Seven leads enter a boat's control box through a slot in its wall, and the slot must keep out splashes and damp.
- The slot is a pocket 76 mm wide, 18 mm high and 6 mm thick, open at the top until a lid with a soft gasket closes it.
- The leads lie in a row at mid-height. From the pocket's middle: 8 mm leads at −31 and −19; 3 mm at −9.5 and 6; 5 mm at −1.5 and 13.5; 4 mm at 23.
- Plugs are larger than their leads and are already fitted.
- A lead must be replaceable without disturbing the others' plugs.
- The only closing force is that of the lid's four thumb screws.
- Two identical pieces per boat, one below the leads and one above; 24 a year.

As the plugs can't be threaded through, the seal is split along the row of leads. Both halves are the same piece, one turned over.

Closed-cell EPDM foam takes up no water and yields to light thumb screws. Each half is cut 12 mm high and 8 mm thick for a space of 9 × 6 mm, so it is squeezed by a quarter both ways. It is 78 mm long in 76 mm, which presses its ends on the walls.

Half-round notches in the joint edge have three quarters of their lead's diameter: 6 mm for an 8 mm lead, 2.25 mm for a 3 mm one. The foam therefore grips every lead as the lid comes down. There are only seven notches, since one without a lead would be a leak. The flat shape is laser-cut from 8 mm sheet, which needs no die.

CAD program (build123d, mm):

```python
"""Starboard entry seal. This hull has no aerial, so its seal has no notch for one."""

from build123d import *

ENTRY_FREE, NOTCH_GRIP = (78, 12, 8), 0.75  # each half as it is cut, and a notch's share of its lead: the foam is squeezed by a quarter
ENTRIES = {"battery": (-31, 8), "power": (-19, 8), "throttle": (-9.5, 3), "link": (-1.5, 5), "leak": (6, 3), "loop": (13.5, 5),
           "stop": (23, 4), "payload": (23, 4), "aerial": (31, 2)}  # x and diameter of each lead; stop and aerial are to port, payload to starboard
leads = (lead for lead in ENTRIES if lead != "aerial")

with BuildPart() as seal:
    with BuildSketch():
        Rectangle(ENTRY_FREE[0], ENTRY_FREE[1], align=(Align.CENTER, Align.MAX))
        for x, d in {ENTRIES[lead] for lead in leads}:
            with Locations((x, 0)):
                Circle(NOTCH_GRIP * d / 2, mode=Mode.SUBTRACT)
    extrude(amount=ENTRY_FREE[2] / 2, both=True)

result = seal.part
```
